This is the armour piece in the middle of a small robot's hips. It closes the gap between two hanging skirt plates and carries their inner ends. 20 a year, one on each robot.

Datum: x from the robot's centre plane, y forward from the frame's front face, z up from the floor.

The frame's front is a web 0.7 mm thick with a 1.3 mm hole at x 1.2 on the robot's right and a slot 1.3 mm high and 1.7 mm wide at x 1.2 on its left, both at z 33.5.

Each skirt plate has a flat inner face at x 3.1 with two pegs, 1.2 mm thick and 1.0 mm long, pointing inward at y 1.65, z 32.2 and 34.6. The skirts are also fixed to the frame, so only knocks reach this piece.

Stay below z 37.2, where the belly begins, above z 25, and within y 6.5.

The piece is a faceted wedge, printed in resin and painted dark. It is 6.2 mm wide, so that both skirts lie flat against it, runs from z 26 to 37 and stands 5.65 mm forward at most.

Most pegs meet it in its upper part, so that part stays solid and only the part below z 32.2 is hollowed from behind. The hollow leaves side walls of 1.2 mm, which the lower skirt pegs need, and about 0.7 mm in front and below.

Two pegs, 1.2 mm thick and 1.0 mm long, go into the frame's hole and slot. For each skirt there is a round hole at z 34.6 and below it an upright slot 1.7 mm long, both 1.2 mm deep. The round hole places the skirt, and the slot stops it turning while it accepts ±0.3 mm of scatter in the pegs' distance. Between hole and slot 0.9 mm of resin remains.

The part in build123d (millimetres):

```python
"""Groin. Here the robot faces -y, the frame's front face lies at y -8.35, and +x is the robot's left."""

import math
from build123d import *

ADD, CUT = Mode.ADD, Mode.SUBTRACT
LEFT, RIGHT = 1, -1
SIDES = (LEFT, RIGHT)
LEAD_IN = 0.2
PEG, PEG_HOLE, PEG_LONG, PEG_DEEP = 1.2, 1.3, 1.0, 1.1
PEG_SLOT = 1.7  # length of the slot that takes the second peg of a pair
SLEEVE = 7.3
YAW_Y = -4.7
FRAME_FRONT = YAW_Y - SLEEVE / 2
GROIN_PEGS = [(x, 33.5) for x in (-1.2, 1.2)]
GROIN_X, GROIN = 3.1, [(FRAME_FRONT, 37.0), (-11.3, 37.0), (-14.0, 33.6), (-14.0, 29.0), (-10.8, 26.0), (FRAME_FRONT, 26.0)]
GROIN_WALL = 1.2
SKIRT_PEGS = [(-10.0, 32.2), (-10.0, 34.6)]
PLANES = {"x": Plane.YZ, "y": Plane.XZ, "z": Plane.XY}
WAYS = {"x": Vector(1, 0, 0), "y": Vector(0, 1, 0), "z": Vector(0, 0, 1)}


def span(half):
    return (-half, half)


def outline(points, inset=0.0):
    """A polygon; a third number at a corner rounds it."""
    with BuildSketch() as sketch:
        Polygon(*[p[:2] for p in points], align=None)
        for u, v, r in (p for p in points if len(p) > 2):
            fillet(sketch.vertices().sort_by_distance((u, v, 0))[0], r)
        if inset:
            offset(amount=-inset, kind=Kind.INTERSECTION)
    return sketch.sketch


def stadium(wide, high):
    with BuildSketch() as sketch:
        SlotOverall(wide, high)
    return sketch.sketch


def laid(axis, level, sketch, frame=Location()):
    return frame * Pos(WAYS[axis] * level) * PLANES[axis].location * sketch


def plate(axis, ends, sketch, mode=ADD, frame=Location()):
    """Extrudes a sketch, drawn in (y, z), (x, z) or (x, y), between two levels on that axis."""
    way = (Rot(*frame.orientation) * Pos(WAYS[axis])).position
    extrude(laid(axis, min(ends), sketch, frame), abs(ends[1] - ends[0]), dir=way, mode=mode)


def point(axis, at, level):
    return PLANES[axis].from_local_coords((*at, 0)) + WAYS[axis] * level


def rod(axis, at, ends, d, mode=ADD, end_d=None, frame=Location()):
    """A round boss or hole from ends[0] to ends[1], a cone if end_d is given."""
    long, seat = abs(ends[1] - ends[0]), (Align.CENTER, Align.CENTER, Align.MIN)
    with Locations(frame * Plane(point(axis, at, ends[0]), z_dir=WAYS[axis] * (ends[1] - ends[0])).location):
        if end_d is None:
            Cylinder(d / 2, long, align=seat, mode=mode)
        else:
            Cone(d / 2, end_d / 2, long, align=seat, mode=mode)


def peg(axis, at, face, way):
    rod(axis, at, (face, face + way * (PEG_LONG - LEAD_IN)), PEG)
    rod(axis, at, (face + way * (PEG_LONG - LEAD_IN), face + way * PEG_LONG), PEG, end_d=PEG - 2 * LEAD_IN)


def peg_holes(axis, hole, slot, face, way, deep=PEG_DEEP):
    """For a pair of pegs: the round hole places the piece, and the slot, which points at it, keeps the piece from turning."""
    ends = (face, face + way * deep)
    toward = math.degrees(math.atan2(hole[1] - slot[1], hole[0] - slot[0]))
    rod(axis, hole, ends, PEG_HOLE, CUT)
    plate(axis, ends, Pos(*slot) * Rot(0, 0, toward) * stadium(PEG_SLOT, PEG_HOLE), CUT)


with BuildPart() as groin:
    plate("x", span(GROIN_X), outline(GROIN))
    plate("x", span(GROIN_X - GROIN_WALL), outline([(FRAME_FRONT, 32.2), (-13.3, 32.2), (-13.3, 29.3), (-10.5, 26.7), (FRAME_FRONT, 26.7)]), CUT)
    for place in GROIN_PEGS:
        peg("y", place, FRAME_FRONT, 1)
    for side in SIDES:
        peg_holes("x", *reversed(SKIRT_PEGS), side * GROIN_X, -side, GROIN_WALL)

result = groin.part
```
